Behind the nose of a toy quadcopter, a strip of four white LEDs has to show as one even bar of light. The lens fills an opening split by the seam between two 1 mm shells at z 45; x is measured from the middle plane, y backwards, z from the ground. The opening spans x ±20.9, from z 42.3 to 46.8 at its ends and z 42.9 to 46.1 in the middle. The nose curves in plan through (0, -63.2), (7, -62.6), (14.5, -60.2) and (22, -55.5). Ribs of the lower shell at x ±9 to ±10 stand 2.3 mm behind the nose's surface, and the LED board's front is at y -53.8. The upper shell is fitted last. It must survive nose bumps without glue; 200,000 a year are needed.

Four points of light must blend into a bar, so the lens is moulded in diffusing polycarbonate, which also takes knocks well. It follows the nose's curve, stands 0.3 mm proud and reaches 2.2 mm behind the surface, 2.5 mm thick in all. In the middle that leaves about 7 mm to the LED board for the light to spread.

No glue is allowed, so the shells trap it. A flange 1 mm thick runs down to z 41.6 at its ends and z 41.7 in the middle, behind the lower shell's wall, and stops the lens from falling out forwards. The ribs stop it 0.1 mm behind its back, and the upper shell closes over it.

At the back of its ends the face is 0.1 mm smaller than the opening all round. Two grooves, 0.4 mm wide and 0.25 mm deep, run along it at z 44 and 45. Everything can leave the core towards the front, so the mould needs no slide. Edges straight along the pull, up to about 3 mm deep, would drag in the mould, so those of face and flange narrow towards the front by 1°. The middle's front lies 8.9 mm ahead of the back of the ends, so the gap round the face grows by 0.16 mm on the way, to about 0.26 mm.

The part in FreeCAD (millimetres):

```python
"""Nose lens."""

import math
import FreeCAD as App
import Part
from FreeCAD import Vector

WALL = 1.0
DRAFT = 1.0                      # degrees, on the edges along the mould's pull
LEAN = math.tan(math.radians(DRAFT))
PLAY = 0.1                       # between mouldings that are fast to each other
FAR = 80                         # a cutter of this size reaches past any piece
SEAM_Z = 45.0
NOSE_LINE = [(0, -63.2), (7, -62.6), (14.5, -60.2), (22, -55.5)]
FENDER_LINE = [(24.9, -48), (26.6, -39), (27.2, -30), (26.8, -21), (24.6, -12.5), (20.6, -4), (16.5, 4)]
LENS_FACE = [(12, 43), (13.5, 42.4), (20.8, 42.4), (20.8, 46.7), (13, 46.7), (11.5, 46)]
LENS_PROUD, LENS_BACK, LENS_FLANGE_Z = 0.3, 2.2, 41.6
LENS_GROOVE_ZS, LENS_GROOVE = (44, 45), (0.4, 0.25)        # wide, deep


def both(half):
    """A symmetric outline from its half at +x, which runs from front to back."""
    return [*half, *((-x, y) for x, y in reversed(half) if x)]


def rectangle(x0, x1, y0, y1):
    return [(x0, y0), (x1, y0), (x1, y1), (x0, y1)]


def inset(corners, by):
    """The anticlockwise outline moved inwards."""
    spots = [Vector(x, y, 0) for x, y in corners]
    moved = []
    for k, p in enumerate(spots):
        a = (p - spots[k - 1]).normalize()
        b = (spots[(k + 1) % len(spots)] - p).normalize()
        q = p + Vector(-a.y - b.y, a.x + b.x, 0) * (by / (1 + a.dot(b)))
        moved.append((q.x, q.y))
    return moved


def narrowed(profile, back_y):
    """A front profile (x, z), drawn out forwards from its full size at back_y and narrowing for draft."""
    wires = []
    for y in (-FAR, back_y):
        points = [Vector(x, y, z) for x, z in inset(profile, LEAN * (back_y - y))]
        wires.append(Part.makePolygon(points + points[:1]))
    return Part.makeLoft(wires, True, True)


def spline(points):
    curve = Part.BSplineCurve()
    curve.interpolate(Points=points, Parameters=[float(k) for k in range(len(points))])
    return curve.toShape()


def nose_plan(depth, z):
    ring = [Vector(x, y, z) for x, y in inset(both(NOSE_LINE + FENDER_LINE), depth)]
    n, m = len(NOSE_LINE), len(NOSE_LINE) + len(FENDER_LINE)
    return Part.Wire([
        spline(ring[1 - n:] + ring[:n]),
        spline(ring[n - 1:m]),
        Part.LineSegment(ring[m - 1], ring[m]).toShape(),
        spline(ring[m:2 - n]),
    ])


def nose_sides(depth, z0=30, z1=60):
    """The nose's outline as an upright body."""
    return Part.makeLoft([nose_plan(depth, z) for z in (z0, z1)], True, True)


def make_nose_lens():
    front_y = NOSE_LINE[-1][1] + 0.9
    face = narrowed(both(LENS_FACE), front_y).common(nose_sides(-LENS_PROUD))
    flange = narrowed(rectangle(1 - LENS_FACE[2][0], LENS_FACE[2][0] - 1, LENS_FLANGE_Z, SEAM_Z), front_y)
    flange = flange.common(nose_sides(WALL + 2 * PLAY))
    lens = face.fuse(flange).removeSplitter()
    lens = lens.cut(nose_sides(LENS_BACK))
    width, depth = LENS_GROOVE
    groove_floor = nose_sides(depth - LENS_PROUD)
    for z in LENS_GROOVE_ZS:
        brick = Part.makeBox(2 * FAR, front_y + FAR, width, Vector(-FAR, -FAR, z - width / 2))
        lens = lens.cut(brick.cut(groove_floor))
    return lens.removeSplitter()


result = make_nose_lens()
Part.show(result)
```
